Loose upright slats, about 3 kg each, carry the sheet in a laser cutter. Along each side of the table something must keep them from wandering endways, close the gap beside them, and give the sheet stops a flat base.

Take the middle screw as datum.
- Base: a table tube 60 wide with its centre line through the screws. M6 threads at 0, ±750 and ±1500. M8 threads for the stops at -1420, -1360, -1300, 820, 880 and 940.
- The threads may be 1.4 mm out along the row.
- Slat ends: 50 inboard of the centre line; slats must still lift straight out.
- A moving cover passes 44 outboard, and its screw heads 41.
- Lengthways there is room from -1561 to 1571.
- Sparks and hot dross fall on it.
- Needed: 400 a year, the same piece for both sides.

Dross rules out plastic and thin sheet, so this is a flat strip of 3 mm S235, laser cut and coated. It is 83 mm wide and 3129 long. The inner edge lies 48 mm from the centre line, which leaves the slats 2 mm at each end and a free way up. The outer edge at 35 mm passes the moving cover's screw heads with 6 mm to spare.

On a row of 3 m, round holes would not all find their threads. Only the middle screw gets one, 6.6 mm, and locates the strip. The other four have slots of 6.6 x 9.6 mm along the row, and the stops' screws pass slots of 9 x 12.

A flat strip with its holes on one line can be turned over, so one drawing serves both sides.

The part in build123d (millimetres):

```python
"""Edge strip. x = 0 is the line of the screws, with the slats toward -x; the middle screw, the brief's datum, is at y = 1910; z = 0 is half way through the sheet."""

import math
from build123d import *

UP = (0, 0, 1)
REAR = (0, 1, 0)
RIGHT = (1, 0, 0)
CUT = Mode.SUBTRACT


def row(count, pitch, middle=0):
    return [middle + (k - (count - 1) / 2) * pitch for k in range(count)]


def span(size, middle=0):
    return middle - size / 2, middle + size / 2


CLEAR = {3: 3.4, 4: 4.5, 5: 5.5, 6: 6.6, 8: 9, 10: 11}
SLOT_SHIFT = 1.5  # what a slot adds each way, for the scatter along a long row of screws
PLATE = 3
FRONT_SPAN = (351, 2174)
TABLE_TUBE_X = 820
LEDGE_X = (772, 855)
LEDGE_END = 3480
LEDGE_SCREW_Y = row(5, 750, 1910)
SHEET_STOP_Y = (550, 2790)
SHEET_STOP_HOLES = row(3, 60)


def outline(points):
    """A closed sketch through (u, v), rounded where a point has a third number."""
    with BuildSketch() as sketch:
        Polygon(*[p[:2] for p in points], align=None)
        for radius in sorted({p[2] for p in points if len(p) == 3}):
            spots = [p[:2] for p in points if p[2:] == (radius,)]
            fillet([v for v in sketch.vertices() if any(math.dist((v.X, v.Y), s) < 1e-4 for s in spots)], radius)
    return sketch.sketch


def frame(u, v, r=0):
    return outline([(a, b, r) if r else (a, b) for a, b in ((u[0], v[0]), (u[1], v[0]), (u[1], v[1]), (u[0], v[1]))])


def pad(sketch, axis, start, end, mode=Mode.ADD):
    """Extrudes a sketch along an axis. It is drawn in the other two: (y, z), (x, z) or (x, y)."""
    plane, way = {"x": (Plane.YZ, RIGHT), "y": (Plane.XZ, REAR), "z": (Plane.XY, UP)}[axis]
    extrude(Pos(Vector(way) * min(start, end)) * (plane * sketch), amount=abs(end - start), dir=way, mode=mode)


def spots(way, level, points):
    """Places on the face at that level which looks toward way; the points give its other two coordinates."""
    k = [abs(c) for c in way].index(1)
    return [Plane((*p[:k], level, *p[k:]), x_dir=REAR if k == 0 else RIGHT, z_dir=way).location for p in points]


def holes(d, depth, places):
    with Locations(*places):
        Cylinder(d / 2, depth, align=(Align.CENTER, Align.CENTER, Align.MAX), mode=CUT)


def slotted(m, depth, places, angle=0):
    """Clearance slots, which lie at that angle to each place's x."""
    with BuildSketch(*places) as slots:
        SlotCenterToCenter(2 * SLOT_SHIFT, CLEAR[m], rotation=angle)
    extrude(slots.sketch, amount=-depth, mode=CUT)


stops = [y + d for y in SHEET_STOP_Y for d in SHEET_STOP_HOLES]
with BuildPart() as strip:
    pad(frame([x - TABLE_TUBE_X for x in LEDGE_X], (FRONT_SPAN[0], LEDGE_END), 3), "z", *span(PLATE))
    screws = spots(UP, PLATE / 2, [(0, y) for y in LEDGE_SCREW_Y])
    holes(CLEAR[6], PLATE, [screws.pop(len(screws) // 2)])
    slotted(6, PLATE, screws, 90)
    slotted(8, PLATE, spots(UP, PLATE / 2, [(0, y) for y in stops]), 90)

result = strip.part
```
